Design the carrier for the flight controller inside a spraying drone's hub.

The controller is 58 x 39 x 17 mm, weighs 60 g, is stuck down flat, and takes most of its plugs at both short ends. The receiver's and the antenna's go in at one long side and the status lamp's at the other, 6 mm above the controller's underside. Four spacers, 6.5 mm across, hold the carrier 12 mm above a live 50 V circuit board. They stand at (±35, ±16) from the centre, the longer spacing along the controller's length. M3 x 20 screws come from above, pass the carrier, the spacers and the 2 mm board, and need at least 3.5 mm of thread below.

The deck's underside is 21 mm above the spacers' tops. Rotors shake the hub in flight, and some damp gets in. 150 a year.

With 60 g on four supports, strength hardly matters. Height and insulation do. A 2 mm sheet and the 17 mm controller use 19 of the 21 mm available, and the screws keep 20 - 2 - 12 - 2 = 4 mm of thread.

I choose phenolic laminate because it cannot short the board below and stands damp uncoated. It is routed from sheet with its four holes.

The outline is 82 x 44. That leaves 2.5 mm beside the controller, and 12 mm beyond each end, where most of the plugs go in. The three at the long sides stand out past the sheet's edge, but their leads run 12 + 2 + 6 = 20 mm above the board, so the sheet need not be wider for them. The 3.4 mm holes keep about 3.5 mm of sheet at the 8 mm corners. A screw head ends about 3 mm from the controller's case, so a key reaches it with the controller in place.

CAD program (build123d, mm):

```python
"""Avionics shelf."""

from build123d import *

M3_CLEAR = 3.4
TRAY_R = 8
BOARD_SCREWS = (70, 32)
SHELF = (82, 44)
SHELF_T = 2
LOW = (Align.CENTER, Align.CENTER, Align.MIN)


def grid(size):
    return [(sx * size[0] / 2, sy * size[1] / 2) for sx in (1, -1) for sy in (1, -1)]


SHELF_HOLES = {M3_CLEAR: grid(BOARD_SCREWS)}


def rounded(size, radius, x=0):
    with BuildSketch() as sketch:
        with Locations((x, 0)):
            RectangleRounded(*size, radius)
    return sketch.sketch


outline = rounded(SHELF, TRAY_R)
thickness = SHELF_T
holes = SHELF_HOLES
windows = None

with BuildPart() as part:
    extrude(outline, amount=thickness)
    if windows:
        extrude(windows, amount=thickness, mode=Mode.SUBTRACT)
    for diameter, places in holes.items():
        with Locations(*[tuple(p) for p in places]):
            Cylinder(diameter / 2, thickness, align=LOW, mode=Mode.SUBTRACT)

result = part.part
```
